Contact sleeve for a 6 mm plug pin, 32 A continuous, 160,000 a year. It joins the pin to a 6 mm² wire with a ferrule.

Datum: the sleeve's rear end, z toward the plug. The mouth must stand at z 46, and the pin's tip can come back to z 18. The rear sits in a plastic pocket that narrows from 13.9 to 13.6 across, with a flat 5.3 from the axis to stop it turning. A shoulder at z 14.5 holds it against a pull of 30 N. Ahead of that it runs in a tube whose bore is 9.8, narrowing to 9.1 at the mouth.

The wire comes in along the axis from the rear. A slot in the pocket's side, up to z 8.5, lets a driver reach it. Seen from the mouth, the slot is 90 degrees clockwise from the flat. A separate ring spring of 0.5 wire, two turns, will help the grip.

The rear has to hold a clamping thread and the front has to spring, so the sleeve is turned from free-cutting brass bar and nickel-plated.

The tail is 13 across and 14 long, with a flat 5 from the axis. A 4.5 bore takes the ferrule, and an M4 hole at z 5.5 crosses it through 4.25 mm of metal, just over one diameter of thread.

The front is a tube of 7.8, slit crosswise for 22 mm into four fingers. Only a land at the mouth, bored 5.8, touches the pin. Behind it the bore is 6.2 and clears the pin, so the grip acts at the fingers' ends, where they bend most easily. A lead-in of 1.2 guides the pin.

The ring spring sits in a groove 3 wide and 0.25 deep over the land. The metal left there is 13 mm², so the current density is 32 / 13 = 2.5 A/mm².

The part in build123d (millimetres):

```python
"""Live sleeve. Four fingers grip the pin on a land at the mouth; behind it the bore clears the pin."""

from math import radians, tan
from build123d import *

DRAFT = 0.6
CUT = Mode.SUBTRACT
WIRE_BORE = 4.5
CLAMP_D = 4
PLUG_DEPTH = 46
REAR = -PLUG_DEPTH - 2
LIVE, EARTH = 6, 8  # plug pins
MOUTH_Z = {LIVE: -18, EARTH: -14}  # earth makes first
PINCH, RELIEF, TUBE = 0.2, 0.2, 1.8  # a sleeve's contact land under the pin; the bore behind it and the tube over it
LAND, LEAD_IN, SLIT_W, SLIT_L = 5.5, 1.2, 0.8, 22
TAIL_D, TAIL_L, TAIL_FLAT, CLAMP_Z = 13, 14, 5, 5.5  # the flat keys the sleeve in its pocket
TAIL_Z = REAR - 2 - TAIL_L  # the tails lie sunk in their plastic pockets, for creepage
RING_SINK, RING_BACK, RING_SEAT = 0.25, 3.5, 3  # the groove for the ring spring


def slab(w, h, r, z0, z1, at=((0, 0),), draft=DRAFT, mode=Mode.ADD):
    """Rounded rectangles on z0, extruded to z1 and narrowing by the draft."""
    with BuildSketch(*[Plane((x, y, z0), (1, 0, 0), (0, 0, z1 - z0)) for x, y in at]) as outline:
        RectangleRounded(w, h, r) if r else Rectangle(w, h)
    for face in outline.sketch.faces():
        extrude(face, abs(z1 - z0), taper=draft, mode=mode)


def sleeve_length(pin):
    return MOUTH_Z[pin] - TAIL_Z


pin = LIVE

land, bore, tube, tail, wire = (pin - PINCH) / 2, (pin + RELIEF) / 2, (pin + TUBE) / 2, TAIL_D / 2, WIRE_BORE / 2
top, bottom, drill, point = sleeve_length(pin), -PLUG_DEPTH - TAIL_Z, land - 0.05, tan(radians(20))
with BuildPart() as sleeve:
    with BuildSketch(Plane.XZ):
        Polygon((wire, 0), (tail, 0), (tail, TAIL_L), (tube, TAIL_L), (tube, top - 0.2), (tube - 0.2, top),
                (land + 0.4, top), (land, top - LEAD_IN), (land, top - LAND), (bore, top - LAND - 1),
                (bore, bottom), (drill, bottom), (drill, bottom - 0.6), (wire, bottom - 0.6 - (drill - wire) * point), align=None)
        with Locations((tube, top - RING_BACK)):
            Rectangle(2 * RING_SINK, RING_SEAT, mode=CUT)
    revolve()
    with Locations((0, 0, top)):
        Box(SLIT_W, 2 * tail, 2 * SLIT_L, mode=CUT)
        Box(2 * tail, SLIT_W, 2 * SLIT_L, mode=CUT)
    slab(TAIL_D, 4, 0, 0, TAIL_L, [(0, TAIL_FLAT + 2)], 0, CUT)
    with BuildSketch(Plane.YZ):
        with Locations((0, CLAMP_Z)):
            Circle(CLAMP_D / 2)
    extrude(amount=tail, mode=CUT)

result = sleeve.part
```
